- Carries one sprung drive wheel of a floor robot and slides on two upright rods.
- Datum: floor, midway between the rods; X along travel, Y toward the wheel, Z up.
- Rods: 16 in diameter, at X ±130. Each has a ball bushing entered from below: 32 outside, 16 long above its flange, flange 42 square at Z 151, four M5 screws on a 43 circle.
- Springs: 25 outside, 20 inside, round the rods, standing on the carrier at Z 171; 98 N each.
- Reducer's plate: bears at Y 22, with M8 screws at X ±42 and 6 mm dowels at X ±18, all at Z 194.
- Reducer: 54 in radius about Z 100, reaching under the carrier.
- An M8 jack screw stands up at X 0.
- Rubber stops above, at X ±35, Z 220; 10 of travel is needed.
- Load: 275 N at Y 75, and 650 N when a bump uses up the travel.
- 400 a year.

The reducer rises to Z 154 between the rods, so the part becomes an arch over it. Its crown runs from Z 178 to 210, which leaves 10 mm to the stops. Its arms drop to lugs from Z 151 to 171, between bushings and springs.

I mill it from aluminium 44 thick. That leaves 6 mm of wall beside each 32 mm bushing bore and covers the 42 mm flange. The bores are 16.5 deep; above them the hole narrows to 18, so the spring keeps a seat and the rod runs free.

On a hard bump 650 N acts 75 mm outside the rods, or 49 N m. Each arm takes half in torsion: 24,400/(0.25 × 44 × 20²) is about 5.5 MPa. Stiffness and bore walls set the size, not strength.

The M8 threads for the reducer's plate are 21 deep. The dowel holes beside them fix its place, so the screws only clamp.

The part in CadQuery (millimetres):

```python
"""Wheel carrier. The arch that rides on the two rods."""

import math
import cadquery as cq

rod_x = 130
rod_d = 16
carrier_w, lug_z, lug_x, crown_z, crown_x, carrier_r = 44, (151, 171), (104, 112, 154), (178, 210), 62, 8
hanger_z = 194
hanger_screw_x = 42
hanger_dowel_x = 18
dowel_d = 6
bushing_d = 32
bushing_pilot = 16
bushing_bolts = 43
rod_thread = 21
bushing_thread = 14
PITCH = {3: 0.5, 4: 0.7, 5: 0.8, 6: 1.0, 8: 1.25}
CORE = {3: 2.5, 4: 3.3, 5: 4.2, 6: 5.0, 8: 6.8}


def around(d, count, start=0):
    return [(d / 2 * math.cos(a), d / 2 * math.sin(a)) for a in (math.radians(start + 360 * k / count) for k in range(count))]


def tap(body, d, spots, depth):
    """Blind threads, drilled three pitches deeper."""
    body = body.pushPoints(spots).hole(d, depth)
    return body.pushPoints(spots).hole(CORE[d], depth + 3 * PITCH[d])


bushing_screws = [(x + u, v) for x in (-rod_x, rod_x) for u, v in around(bushing_bolts, 4, 45)]


def carrier_outline():
    (under, over), (inner, outer, end), (low, high) = lug_z, lug_x, crown_z
    half = [(crown_x, low), (inner, under), (end, under), (end, over), (outer, over), (crown_x + 4, high)]
    return half + [(-x, z) for x, z in reversed(half)]


underside = cq.Workplane(cq.Plane(origin=(0, 0, lug_z[0]), xDir=(1, 0, 0), normal=(0, 0, -1)))
hanger_face = cq.Workplane(cq.Plane(origin=(0, carrier_w / 2, hanger_z), xDir=(-1, 0, 0), normal=(0, 1, 0)))

carrier = (
    cq.Workplane("XZ")
    .polyline(carrier_outline())
    .close()
    .extrude(carrier_w / 2, both=True)
    .edges("|Y and (not (<X or >X))")
    .fillet(carrier_r)
    .edges("|Y and (<X or >X)")
    .fillet(2)
)

rods = [(-rod_x, 0), (rod_x, 0)]
carrier = carrier.copyWorkplane(underside).pushPoints(rods).hole(rod_d + 2)
carrier = carrier.pushPoints(rods).hole(bushing_d, bushing_pilot + 0.5)
carrier = tap(carrier, 5, bushing_screws, bushing_thread)
carrier = carrier.pushPoints([(0, 0)]).hole(8)

carrier = carrier.copyWorkplane(hanger_face)
carrier = tap(carrier, 8, [(-hanger_screw_x, 0), (hanger_screw_x, 0)], rod_thread)
carrier = carrier.pushPoints([(-hanger_dowel_x, 0), (hanger_dowel_x, 0)]).hole(dowel_d)

result = carrier
```
